- Glossy mask around the touch screen on a robot's face; it should make screen and face look like one pane.
- Datum: a point on the flat face, on its centre line; v runs up the face.
- The face's corners are at (±130, 75), (±169, 29) and (±118, -57) mm, rounded with 30, 10 and 55 mm. The mask covers it to the edge.
- Screen glass: 180 x 110 mm, 4 mm corners, centred at v 10, standing 2.5 mm off the face.
- A small notch in the face's lower edge lets a blade in behind the mask, to lift it off.
- Four screws of the head sit in open pockets in the face, 11 mm across, at (±118, -4) and (±118, 27). The mask hides them, and comes off when they must be reached.
- Fingers and cleaning cloths all day; no screws in view.
- 2,000 a year.

To read as one pane with the glass, the mask has to be flush with it, so it is 2.5 mm thick. It is moulded in dark polycarbonate from a polished cavity, which gives the gloss without paint that cloths would wear off. But bare polycarbonate is soft, and daily wiping would soon scratch it dull. So the front and sloping edge are sprayed with a clear UV-cured hard coat, about 0.01 mm thick, which is too thin to upset the flush fit. The back stays bare for the tape. Polycarbonate also stands being levered off, but a sharp bend can crack the coat, so the mask must be eased off slowly.

The outline is that of the face. The edge slopes in by 1.5 mm toward the front, so no sharp rim meets the hand. The window is 180.6 x 110.6 mm, 0.3 mm larger than the glass all round: the mask never presses on it, and the gap stays a fine line.

That leaves 12 mm of material below the screen and 9.5 mm above. These strips are narrow, but the mask carries nothing and lies flat on the face. Transfer tape holds it over the whole back, so no bosses can cause sink marks in the gloss. The gate is behind the lower edge, where it is out of sight. From there the melt runs round both sides of the window and meets in the strip above the screen. To keep a weld line out of the gloss there, the cavity is heated to about 150 °C while it fills, and cooled before the mask is ejected.

The model, in CadQuery:

```python
"""Fascia. The glossy mask round the screen's glass; its back lies on z = 0."""

import math
import cadquery as cq

HEAD_ROW_Z = 1200
HEAD_ROWS = (
    (-86, 12.5, (130, 1273, 30), (169, 1228, 10), (118, 1144, 55)),
)
FASCIA_T = 2.5  # without the clear hard coat on front and sloping edge, about 0.01
SCREEN_L, SCREEN_H, SCREEN_UP = 180, 110, 10  # the glass, and its middle above HEAD_ROW_Z

_, lean, *corners = HEAD_ROWS[0]
half = [(x, (z - HEAD_ROW_Z) / math.cos(math.radians(lean))) for x, z, _ in corners]
top_radius, side_radius, bottom_radius = (radius for _, _, radius in corners)
points = half[::-1] + [(-u, v) for u, v in half]

outline = (
    cq.Sketch()
    .polygon(points + points[:1])
    .vertices("<Y").fillet(bottom_radius).reset()
    .vertices(">Y").fillet(top_radius).reset()
    .vertices("<X or >X").fillet(side_radius).reset()
)
opening = cq.Sketch().rect(SCREEN_L + 0.6, SCREEN_H + 0.6).vertices().fillet(4.3).reset()

# the edge slopes in by 1.5 over the thickness
fascia = (
    cq.Workplane("XY")
    .placeSketch(outline)
    .extrude(FASCIA_T, taper=math.degrees(math.atan2(1.5, FASCIA_T)))
)

# the opening for the glass widens towards the front
glass = (
    cq.Workplane("XY", origin=(0, SCREEN_UP, -1))
    .placeSketch(opening)
    .extrude(FASCIA_T + 2, taper=-1)
)

result = fascia.cut(glass)
```
